The top of a laser head needs a cover over its fan and driver board. Heights are from the top edge of the head's square sleeve, 43 mm outside; the centre is the sleeve's axis.

- Fan: 40 mm square, top at height 2.4, drawing air from above itself. No finger may reach it; take 12 mm as a fingertip.
- Driver board: 39.4 mm square, from height 17.4 to 19. It rests on four tapped M3 stand-offs on a 32 mm square, and the cover must hold it down on them.
- A socket, 12.4 x 5.8 mm, stands on the board 15.5 mm behind the centre and rises to height 32.4. A plug goes in from above.
- A slide 25 mm wide covers the middle of the back.

The board carries 3 A and gets warm. Smoke and dust surround the head. We need 20,000 a year.

The cover sits over a warm 3 A board, so I choose flame-rated polycarbonate (PC V0), injection moulded. It is 43 mm square to match the sleeve, with 1.2 mm walls that leave 0.3 mm beside the fan, and a 1.5 mm roof.

Four bosses hang from the roof down to the board. M3 screws pass through them and the board into the stand-offs, so the same screws hold cover and board. The rim stops 0.4 mm above the sleeve, so the bosses seat first and really clamp the board.

Air enters by an opening in each flank, 27 mm wide and 10 mm high, too low for a fingertip. The openings reach 8 mm above the fan. They are open at the rim, so the mould's core forms them without slides.

The roof ends 3 mm below the socket's top, and a hole with 0.3 mm of play lets the socket through. Walls and bosses have 0.6° of draft.

The part in CadQuery (millimetres):

```python
"""Hood. The sleeve's top edge, height 0 in the brief, lies at z = 113.6 here; +Y is the back."""

import cadquery as cq

DRAFT = 0.6  # of the walls, inside and out, the bosses and the screw holes
HEAD, HEAD_R, HEAD_WALL, HEAD_SCREWS = 43, 1.5, 1.2, 32
HOOD_Z = 114
HEAD_TOP = 143
SHIELD_WALL = 1.5
FAN_T = 10
FAN_Z = 106
BOARD_GAP = 15
BOARD_T = 1.6
FAN_TOP = FAN_Z + FAN_T
DRIVER_Z = FAN_TOP + BOARD_GAP
VENT_W, VENT_H = 27, 10  # the fan's inlet in each side of the hood, too low for a finger
SOCKET_W = 12.4
SOCKET_T = 5.8
SOCKET_Y = 15.5


def square_block(w, h, r, z0, z1, top_r=0):
    """A rounded block that tapers upward by the draft."""
    profile = cq.Sketch().rect(w, h).vertices().fillet(r).reset()
    block = (
        cq.Workplane("XY", origin=(0, 0, z0))
        .placeSketch(profile)
        .extrude(z1 - z0, taper=DRAFT)
    )
    if top_r:
        block = block.faces(">Z").edges().fillet(top_r)
    return block


HEAD_CORNERS = [(x * HEAD_SCREWS / 2, y * HEAD_SCREWS / 2) for x in (-1, 1) for y in (-1, 1)]
HEAD_INSIDE = HEAD - 2 * HEAD_WALL

roof, seat = HEAD_TOP - SHIELD_WALL, DRIVER_Z + BOARD_T

posts = (
    cq.Workplane("XY", origin=(0, 0, roof))
    .pushPoints(HEAD_CORNERS)
    .circle(2.75)
    .extrude(seat - roof, taper=DRAFT)
)
vent = (
    cq.Workplane("YZ", origin=(0, 0, HOOD_Z + VENT_H / 2))
    .placeSketch(cq.Sketch().trapezoid(VENT_W, VENT_H, 88).vertices(">Y").fillet(3).reset())
    .extrude(HEAD, both=True)
)
screw_holes = (
    cq.Workplane("XY", origin=(0, 0, seat))
    .pushPoints(HEAD_CORNERS)
    .circle(1.7)
    .extrude(HEAD_TOP - seat, taper=DRAFT)
)
socket = cq.Workplane("XY", origin=(0, SOCKET_Y, roof)).box(
    SOCKET_W + 0.6, SOCKET_T + 0.6, SHIELD_WALL, centered=(True, True, False)
)

result = (
    square_block(HEAD, HEAD, HEAD_R, HOOD_Z, HEAD_TOP, 0.5)
    .cut(square_block(HEAD_INSIDE, HEAD_INSIDE, 0.8, HOOD_Z, roof, 0.4))
    .union(posts)
    .cut(vent)
    .cut(screw_holes)
    .cut(socket)
)
```
